The shaft of a servo motor carries the magnet rotor, two bearings and a resolver. Zero is the machine's flange face; positive runs into the motor.

| Neighbour | Bore or size | From, to |
|---|---|---|
| Machine coupling | 14 k6, M5 centre thread | -30, 0 |
| Bearing, with a 20 mm shoulder level at 0 | 20 | 14, 29 |
| Brass ring | 22 H7 | 46.5, 51.5 |
| Two rotor packs, two opposite tabs 3.9 wide, tips 10 from the axis | 22 ±0.03 | 51.5, 131.5 |
| Brass ring | 22 H7 | 131.5, 136.5 |
| Bearing, DIN 471 clip 15 x 1 behind | 15 | 180, 191 |
| Resolver rotor, nut M10 x 0.75 behind | 12 | 196, 212 |

Loads: 600 N radial at -15, 300 N axial either way, 20 N m reversing. The packs and rings must stay tight at 150 °C. The lathes hold 0.021 mm at best. 12,000 a year; overall end at 219 or less, as the rear cover's inner face lies at 219.5.

Diameters fall from a 27 mm collar toward both ends, so everything slides on from its own side. The shaft is turned from C45 bar. Coupling and bearing fits are closer than the lathe's 0.021 mm, so five seats are ground, with relief grooves for the wheel.

The weakest section is the 13.4 mm groove at the coupling's root. 600 N x 15 mm gives 38 MPa of bending, and 20 N m gives 42 MPa of shear: 83 MPa combined, well within C45.

The packs' seat is 22.06 mm, 0.025 to 0.095 mm tight, and this fit carries the torque. Two 4 mm keyways, open to the rear, only set the packs' angle. Behind the seat the shaft drops to 19.5 mm, so packs and rings pass freely before they are pressed.

The collar stops the front bearing when the shaft is pulled outward. Pushed inward, the shaft relies on the 20.01 mm press seat, estimated to hold 1,000 N and still to be tested.

The model, in CadQuery:

```python
"""Shaft."""

from math import radians, tan
import cadquery as cq

HOUSING_AT = 50
REAR_END = 199
LEAD = 0.4  # lead-in chamfers
PITCH = {3: 0.5, 4: 0.7, 5: 0.8}
TAP_DRILL = {3: 2.5, 4: 3.3, 5: 4.2}
MOUTH = 0.6  # a hole's countersink is so much wider than the hole
FRONT_BEARING_AT = 14
FRONT_BORE = 20
FRONT_W = 15
REAR_BEARING_AT = 180
REAR_BORE = 15
REAR_W = 11
RESOLVER_L = 16
RESOLVER_SEAT = 3
RESOLVER_BORE = 12
RESOLVER_AT = REAR_END - RESOLVER_SEAT
END_D, END_L, END_EDGE, SHOULDER_EDGE = 14, 30, 0.8, 1.3
END_FIT = 0.006
CENTRE_THREAD, CENTRE_DEPTH, CENTRE_CONE_D, CENTRE_BORE_D, CENTRE_BORE_L = 5, 14, 9.5, 5.3, 5
COLLAR_D, SEAT_D, SEAT_OVER, SEAT_LEAD, WAIST_D, JOURNAL_FIT, SEAT_FIT = 27, 22, 4, 2, 19.5, 0.01, 0.06
KEYWAY_W, KEYWAY_FLOOR, KEYWAYS_AT = 4, 9.8, (90, 270)
RELIEF_W, RELIEF_DEPTH = 2, 0.3
SHAFT_GROOVE_D = 14.3
SHAFT_GROOVE_W = 1.1
NUT_THREAD = 10
NUT_RELIEF_D = 8.8
NUT_EDGE = 0.6
SHAFT_END = 218
TAIL_CENTRE_D = 4
SHOULDER_AT = 1.5
STACK_AT = HOUSING_AT + SHOULDER_AT
ROTOR_SHEET_T = 1
ROTOR_SHEETS = 80
ROTOR_AT, ROTOR_L = STACK_AT, ROTOR_SHEET_T * ROTOR_SHEETS
END_RING_T = 5


def drop(length, angle):
    return length * tan(radians(angle))


def turned(points):
    """A round piece, from corners (r, z)."""
    return cq.Workplane("XZ").polyline(points).close().revolve(360, (0, 0, 0), (0, 1, 0))


def drill_depth(thread, depth):
    return depth + 3 * PITCH[thread]


def tapped_hole(thread, depth):
    """A countersunk, tapped hole that runs down from z = 0."""
    r, core, bottom = thread / 2, TAP_DRILL[thread] / 2, drill_depth(thread, depth)
    return turned([(0, 0), (r + MOUTH / 2, 0), (r, -MOUTH / 2), (r, -depth), (core, -depth), (core, -bottom), (0, -bottom - drop(core, 20))])


COLLAR_AT, SEAT_AT = FRONT_BEARING_AT + FRONT_W, ROTOR_AT - END_RING_T
SEAT_END, GROOVE_AT, NUT_AT = ROTOR_AT + ROTOR_L + END_RING_T + SEAT_OVER, REAR_BEARING_AT + REAR_W, RESOLVER_AT + RESOLVER_L
THREAD_AT = NUT_AT - RELIEF_W
END_JOURNAL = END_D + END_FIT
FRONT_JOURNAL, REAR_JOURNAL, PACK_JOURNAL, RESOLVER_JOURNAL = FRONT_BORE + JOURNAL_FIT, REAR_BORE + JOURNAL_FIT, SEAT_D + SEAT_FIT, RESOLVER_BORE - JOURNAL_FIT
FRONT_GROOVES = [(END_D - 2 * RELIEF_DEPTH, -RELIEF_W, RELIEF_W), (FRONT_BORE - 2 * RELIEF_DEPTH, COLLAR_AT - RELIEF_W, RELIEF_W)]
REAR_GROOVES = [(SEAT_D - 2 * RELIEF_DEPTH, SEAT_AT, RELIEF_W), (REAR_BORE - 2 * RELIEF_DEPTH, REAR_BEARING_AT, RELIEF_W), (SHAFT_GROOVE_D, GROOVE_AT, SHAFT_GROOVE_W),
                (RESOLVER_BORE - 2 * RELIEF_DEPTH, RESOLVER_AT, RELIEF_W), (NUT_RELIEF_D, THREAD_AT, RELIEF_W)]


def step(d, z, edge):
    """The two corners of a chamfered edge that faces forward (edge > 0) or back."""
    corners = [(d / 2 - abs(edge), z), (d / 2, z + edge)]
    return corners if edge > 0 else corners[::-1]


shaft = turned([(0, -END_L), *step(END_JOURNAL, -END_L, END_EDGE), (END_JOURNAL / 2, 0), *step(FRONT_JOURNAL, 0, SHOULDER_EDGE), (FRONT_JOURNAL / 2, COLLAR_AT),
                *step(COLLAR_D, COLLAR_AT, LEAD), *step(COLLAR_D, SEAT_AT, -LEAD), (PACK_JOURNAL / 2, SEAT_AT), (PACK_JOURNAL / 2, SEAT_END - SEAT_LEAD), (WAIST_D / 2, SEAT_END),
                *step(WAIST_D, REAR_BEARING_AT, -LEAD), (REAR_JOURNAL / 2, REAR_BEARING_AT), *step(REAR_JOURNAL, RESOLVER_AT, -LEAD), (RESOLVER_JOURNAL / 2, RESOLVER_AT),
                *step(RESOLVER_JOURNAL, THREAD_AT, -LEAD), (NUT_THREAD / 2, THREAD_AT), *step(NUT_THREAD, SHAFT_END, -NUT_EDGE), (0, SHAFT_END)])
for d, z, width in FRONT_GROOVES + REAR_GROOVES:
    shaft = shaft.cut(turned([(d / 2, z), (COLLAR_D, z), (COLLAR_D, z + width), (d / 2, z + width)]))

keyway = (  # open to the rear
    cq.Workplane("YZ", origin=(KEYWAY_FLOOR, 0, 0))
    .center(0, (ROTOR_AT + SEAT_END) / 2)
    .slot2D(SEAT_END - ROTOR_AT + KEYWAY_W, KEYWAY_W, 90)
    .extrude(KEYWAY_W)
)
for a in KEYWAYS_AT:
    shaft = shaft.cut(keyway.rotate((0, 0, 0), (0, 0, 1), a))

shaft = shaft.cut(tapped_hole(CENTRE_THREAD, CENTRE_DEPTH).rotate((0, 0, 0), (1, 0, 0), 180).translate((0, 0, -END_L)))
shaft = shaft.faces("<Z").workplane().cskHole(CENTRE_BORE_D, CENTRE_CONE_D, 60, CENTRE_BORE_L)
shaft = shaft.cut(turned([(0, SHAFT_END - drop(TAIL_CENTRE_D / 2, 60)), (TAIL_CENTRE_D / 2, SHAFT_END), (0, SHAFT_END)]))

result = shaft
```
